Design the pinion that turns freely on a fixed, hardened 1.995 mm pin in a hobby servo and passes 0.12 N m at stall, 0.04 N m steady, from a brass wheel to a hardened steel one. From its lower end at z = 0, the brass wheel's 1.5 mm thick centre is pressed on from z = 0.05 to 1.55, through a toothed hole 4.58 mm across its tooth spaces and 3.9 mm inside them. The steel wheel has 34 teeth of module 0.4, 20°, shifted -0.35, lies from z = 2.05 to 4.05 on an axis 9.0 mm away and turns about 3.1 times slower; fixed faces at z = -0.1 and 4.15 limit the length, speeds reach 830 rpm in grease, and 100,000 are made a year.

The centres and the 34-tooth wheel leave 11 teeth of module 0.4. They are shifted +0.35, which leaves hardly any undercut at that count and matches the wheel.

At stall the teeth push with 0.12 N m / 2.2 mm, about 55 N, over 1.95 mm of shared width. That is 1,300 to 1,400 MPa on the flanks, so the pinion is 16MnCr5, case hardened like its partner.

It is 4.0 mm long, which leaves 0.25 mm of end float between the fixed faces. The lower 1.55 mm of the teeth is trimmed to a 4.6 mm stub, ground after hardening. The brass wheel drives it by its shape, and seats against a shoulder of full teeth above.

The bore is 2.03 mm. It is reamed before hardening, and the 0.035 mm over the pin leaves room for what the heat moves. About 0.8 mm of steel remains under the roots.

CAD program (build123d, mm):

```python
"""Second pinion."""

from collections import namedtuple
from math import acos, cos, degrees, pi, radians, sin, tan
from build123d import *

UP = (Align.CENTER, Align.CENTER, Align.MIN)
FLIP = (180, 0, 0)
LEAD_IN = 0.3
Gear = namedtuple("Gear", "module teeth shift")
PRESSURE_ANGLE = 20
PINION_2 = Gear(0.4, 11, 0.35)
BACKLASH = 0.02  # off each tooth, for shafts whose centres hold 0.03


def tip_d(gear):
    return gear.module * (gear.teeth + 2 + 2 * gear.shift)


def root_d(gear):
    return gear.module * (gear.teeth - 2.5 + 2 * gear.shift)


PINION_2_L = 4.0
STUB_2_D = 4.6
BELL_ROOF = 1.5
STUB_PROUD = 0.05
HARD_BORE = 2.03  # of the second pinion, with room for what hardening moves


def polar(r, angle):
    return r * cos(angle), r * sin(angle)


def half_tooth(gear, r, play=0):
    """Half the angle that an involute tooth fills at radius r, thickened by play."""
    pressure = radians(PRESSURE_ANGLE)
    pitch_r = gear.module * gear.teeth / 2
    thickness = gear.module * (pi / 2 + 2 * gear.shift * tan(pressure)) - BACKLASH + play
    roll = acos(min(1, pitch_r * cos(pressure) / r))
    return thickness / (2 * pitch_r) + tan(pressure) - pressure - tan(roll) + roll


def toothed(gear, outside_d=None, inside_d=None, play=0):
    """Outline of a spur gear with one tooth on +X, between two diameters."""
    tip, root = (outside_d or tip_d(gear)) / 2, (inside_d or root_d(gear)) / 2
    radii = [root + (tip - root) * k / 4 for k in range(5)]
    step = 2 * pi / gear.teeth
    rising = [polar(r, -half_tooth(gear, r, play)) for r in radii]
    falling = [polar(r, half_tooth(gear, r, play)) for r in radii]
    with BuildLine() as tooth:
        Spline(*rising)
        ThreePointArc(rising[-1], (tip, 0), falling[-1])
        Spline(*falling)
        ThreePointArc(falling[0], polar(root, step / 2), polar(root, step - half_tooth(gear, root, play)))
    with BuildSketch() as outline:
        make_face([edge.rotate(Axis.Z, degrees(n * step)) for n in range(gear.teeth) for edge in tooth.edges()])
    return outline.sketch


def mouth(d, lead=LEAD_IN):
    """The lead-in of a bore that runs from z = 0 along +Z."""
    with BuildPart() as funnel:
        Cone(d / 2 + lead, d / 2, lead, align=UP)
    return funnel.part


gear = PINION_2
length = PINION_2_L
stub_d = STUB_2_D
wheel_t = BELL_ROOF
bore = HARD_BORE

stub_r, stub_l = stub_d / 2, wheel_t + STUB_PROUD
with BuildPart() as pinion:
    extrude(toothed(gear), amount=length, dir=(0, 0, 1))
    with BuildSketch(Plane.XZ):
        Polygon((stub_r - LEAD_IN, 0), (stub_d, 0), (stub_d, stub_l), (stub_r, stub_l), (stub_r, LEAD_IN), align=None)
    revolve(axis=Axis.Z, mode=Mode.SUBTRACT)
    Cylinder(bore / 2, length, align=UP, mode=Mode.SUBTRACT)
    with Locations(Location(), Location((0, 0, length), FLIP)):
        add(mouth(bore), mode=Mode.SUBTRACT)

result = pinion.part
```
